A bicycle's saddle sits on this post, which slides in the frame to suit the rider.

- Frame: a sleeve with a 27.3 mm bore, 89 mm long, leaning back 18 degrees from upright. It must stay filled at the highest setting, where the saddle rails are 274 mm above its mouth along the post. A wedge grips the post from behind, and a rubber collar 6 mm high lies on the mouth.
- Saddle: its rails rest in a cradle with a round belly of 29 mm radius, which turns about a cross axis 10 mm above the rails, and 5 mm ahead of the point where the post's axis meets them, to set the tilt. Two M5 screws pull the cradle down from below. They lean 18 degrees each way, toward nuts level with that axis, 16 mm in front of and behind it.
- A battery, 17 mm in diameter and 160 mm long, goes into the lower end in a rubber sleeve.
- Load: 1,000 N straight down on the saddle, up to 33 mm behind the point where the post's axis meets the rails.
- Rain and salt; 20,000 a year.

With the saddle fully up, 1,000 N acts 274 x sin 18° + 33 = 118 mm behind the sleeve's mouth, which is 118 Nm. The shaft is 27.2 mm outside and drilled to 23 mm, so it carries this with about 120 MPa. That is far below the yield of 7075-T6, near 500 MPa.

Shaft and head are one forging, so there is no bonded joint at the neck. The shaft is turned to size. The bore goes 268 mm up from the foot: it houses the battery and saves weight, and the neck above it stays solid.

The foot is 363 mm below the rails, just enough to fill the sleeve at full height. Nothing in the post's shape shows the rider that limit, so the shaft carries a permanent minimum-insertion mark: a line 28 mm long round its left side, clear of the wedge, with "MIN. INSERTION" under it. The line's top edge is 95 mm above the foot: 89 mm for the sleeve and 6 mm for the collar. With the collar pushed down on the mouth, the line must not show. It is lasered after the post is anodised black, and only bleaches the dye. It isn't cut into the metal, as the bending is greatest there. The head has a round trough of 29 mm radius, in which the cradle turns. Its two 6.5 mm holes follow the screws' lean, and each has a flat seat milled from the side for the screw's head.

The model, in FreeCAD:

```python
"""Seatpost, with Z up its axis and X to the rear.

The origin is the bottom bracket's centre, 320 mm below the foot. The sleeve's mouth is at Z = 569,
so the saddle is drawn 160 mm below its highest setting. The minimum-insertion mark has no depth
and isn't modelled; its top edge is at Z = 415.
"""

import FreeCAD as App
import Part
from FreeCAD import Vector
from math import hypot, radians, tan


def location(base, axis=Vector(0, 0, 1), angle=0):
    return App.Placement(Vector(*base), App.Rotation(axis, angle))


SEAT_ANGLE = 72
ACROSS = location((0, 0, 0), Vector(0, 0, 1), 90)
POST_D = 27.2
POST_BORE = 23
POST_FOOT = 320
POST_TOP = 634
BORE_DEPTH = 268
RAIL_AT = 683
CRADLE_R = 29
CRADLE_DEPTH = 19
BARREL_AT = CRADLE_R - CRADLE_DEPTH
LUG_HOLE = 6.5
SCREW_SPLAY, SCREW_SEAT, BARREL_X, LUG_TOP = 18, 30.5, 16, -8  # the screws' lean, and their length from head to nut
LUG_NOTCH = (7, 2.6)  # half width and corner of each screw's seat
POST_HEAD = (
    location((0, 0, RAIL_AT), Vector(1, 0, 0), 90)
    * location((0, 0, 0), Vector(0, 0, 1), 90 - SEAT_ANGLE)
    * location((-5, 0, 0))
)
RAIL_SCREWS = [
    location((s * BARREL_X, BARREL_AT, 0), Vector(0, 0, 1), s * SCREW_SPLAY)
    * location((0, -SCREW_SEAT, 0), Vector(1, 0, 0), 90)
    for s in (-1, 1)
]
POST_NECK = [
    (-69, 2.5, 32.5, 14.3, 0),
    (-49, -4, 26, 14.3, 0),
    (-39, -7, 22.5, 14, 0),
    (-30, -11.5, 20.5, 13.8, 0.05),
    (-23, -20, 22, 13.5, 0.2),
    (-18, -30, 28.5, 13.2, 0.4),
    (-14, -33, 31.5, 13, 0.5),
    (-6, -33.5, 32, 13, 0.5),
]


def profile(points, y=0):
    corners = [Vector(x, y, z) for x, z in points]
    return Part.Face(Part.makePolygon(corners + corners[:1]))


def spun(points):
    return profile(points).revolve(Vector(0, 0, 0), Vector(0, 0, 1), 360)


def placed(shape, placement):
    moved = shape.copy()
    moved.Placement = placement * shape.Placement
    return moved


def even(rows, count):
    """Rows at even steps, on curves that pass through the given ones and never overshoot them."""
    steps = [hypot(b[0] - a[0], 2 * max(abs(v - u) for u, v in zip(a[1:], b[1:]))) for a, b in zip(rows, rows[1:])]
    rates = [[(v - u) / h for u, v in zip(a, b)] for a, b, h in zip(rows, rows[1:], steps)]
    slopes = [
        rates[0],
        *([2 * p * q / (p + q) if p * q > 0 else 0 for p, q in zip(a, b)] for a, b in zip(rates, rates[1:])),
        rates[-1],
    ]
    out = []
    for i in range(count):
        s, k = i * sum(steps) / (count - 1), 0
        while k < len(steps) - 1 and s > steps[k]:
            s, k = s - steps[k], k + 1
        t, h = s / steps[k], steps[k]
        out.append([
            (1 + 2 * t) * (1 - t) ** 2 * a + t * (1 - t) ** 2 * h * p + t * t * (3 - 2 * t) * b + t * t * (t - 1) * h * q
            for a, b, p, q in zip(rows[k], rows[k + 1], slopes[k], slopes[k + 1])
        ])
    return out


def arch(x, y0, y1, base, top, full):
    """One side of a section across X, with draft at its feet."""
    y, w, h = (y0 + y1) / 2, (y1 - y0) / 2, top - base
    poles = [(w, 0), (w - 0.04 * abs(h), (0.8 + 0.2 * full) * h), ((0.4 + 0.55 * full) * w, (1.2 - 0.1 * full) * h)]
    points = [Vector(x, y + a, base + b) for a, b in poles + [(-a, b) for a, b in poles[::-1]]]
    curve = Part.BezierCurve()
    curve.setPoles(points)
    return Part.Wire([curve.toShape(), Part.makeLine(points[-1], points[0])])


POST = [
    (POST_D / 2 - 0.8, POST_FOOT),
    (POST_D / 2, POST_FOOT + 2),
    (POST_D / 2, POST_TOP),
    (POST_D / 2 + 2.4, POST_TOP + 15),
]

# The head, lofted as one half above its parting, with 3 degrees of draft on the lugs' tops
sections = [arch(x, y0, y1, -0.5, h, full) for x, y0, y1, h, full in even(POST_NECK, 20)]
neck = Part.makeLoft(sections, True, False, False, 8)
room = profile(
    [(-80, 0), (LUG_TOP, 0), (LUG_TOP - 40 * tan(radians(3)), 40), (-80, 40)], -60
).extrude(Vector(0, 120, 0))
half = neck.common(room)
head = half.fuse(half.mirror(Vector(0, 0, 0), Vector(0, 0, 1))).removeSplitter()

# Shaft and head are one forging.
part = spun([
    (0, POST_FOOT - 2.5),
    (POST_D / 2 + 1.2, POST_FOOT - 1),
    (POST_D / 2 + 1.2, POST_TOP - 10),
    (0, POST_TOP - 2),
]).fuse(placed(head, POST_HEAD * ACROSS))

# Turned outside and bore
r, floor = POST_BORE / 2, POST_FOOT + BORE_DEPTH
part = part.cut(spun([
    (0, POST_FOOT - 3),
    (20, POST_FOOT - 3),
    (20, POST[-1][1]),
    *POST[::-1],
    (r, POST_FOOT),
    (r, floor),
    (0, floor + r / tan(radians(59))),
]))

# Cradle
cradle = Part.makeCylinder(CRADLE_R, 40, Vector(0, BARREL_AT, -20))
part = part.cut(placed(cradle, POST_HEAD))

# Screw holes and their seats
w, corner = LUG_NOTCH
hole = Part.makeCylinder(LUG_HOLE / 2, 16, Vector(0, 0, -15))
notch = Part.makeBox(2 * w, 30, 16, Vector(-w, -15, 0))
notch = notch.makeFillet(corner, [e for e in notch.Edges if e.BoundBox.ZMax < 1 and e.BoundBox.YLength > 29])
for place in RAIL_SCREWS:
    part = part.cut(placed(hole, POST_HEAD * place))
    part = part.cut(placed(notch, POST_HEAD * place))

result = part.removeSplitter()
Part.show(result)
```
